- A drone's camera mount hangs from this part, which rests on rubber dampers that keep rotor vibration from the picture.
- Datum: the mount's vertical axis.
- Below: eight dampers, 15 across, with M4 threads, on a 100 circle. The first is at 22.5°.
- Also below: the mount's release socket, 42 across, with four M4 threads on a 29 circle at 45°. Three thin wires come up through its 14 bore.
- The dampers stand on a frame with a 72 opening, through which the socket hangs. If the rubber tears, the camera must not fall.
- The aircraft's underside is 12 above the dampers.
- Load: 12.3 kg at 2.5 g, or 302 N.
- 30 a year.

This is a disc that carries load from a ring of dampers to a socket in the middle. At 30 a year it is cut by laser from 2 mm 7075-T6 sheet, which leaves room for screw heads in the 12 mm above the dampers.

As it sags it lifts off the socket's rim, so it bends most at the four screws, 14.5 mm from the axis: 302 N × 35.5 mm over 73 mm of circumference between the holes gives about 220 MPa, under half this alloy's yield.

The disc is 118 mm across, so it covers the dampers with 1.5 mm to spare. It is also much wider than the 72 mm opening, and stays caught on the frame if every damper tears. A 16 mm hole in the middle passes the wires clear of the socket's bore. Four more 16 mm holes lie between socket and dampers.

The part in CadQuery (millimetres):

```python
"""Floating plate."""

import cadquery as cq

M4_CLEAR = 4.5
DAMPERS = 8
DAMPER_R = 50
FLOAT_T = 2
RECEIVER_PCD = 29

result = (
    cq.Workplane("XY")
    .circle(DAMPER_R + 9)
    .circle(8)
    .polarArray(DAMPER_R, 180 / DAMPERS, 360, DAMPERS)
    .circle(M4_CLEAR / 2)
    .polarArray(RECEIVER_PCD / 2, 45, 360, 4)
    .circle(M4_CLEAR / 2)
    .polarArray(35, 0, 360, 4)
    .circle(16 / 2)
    .extrude(FLOAT_T)
)
```
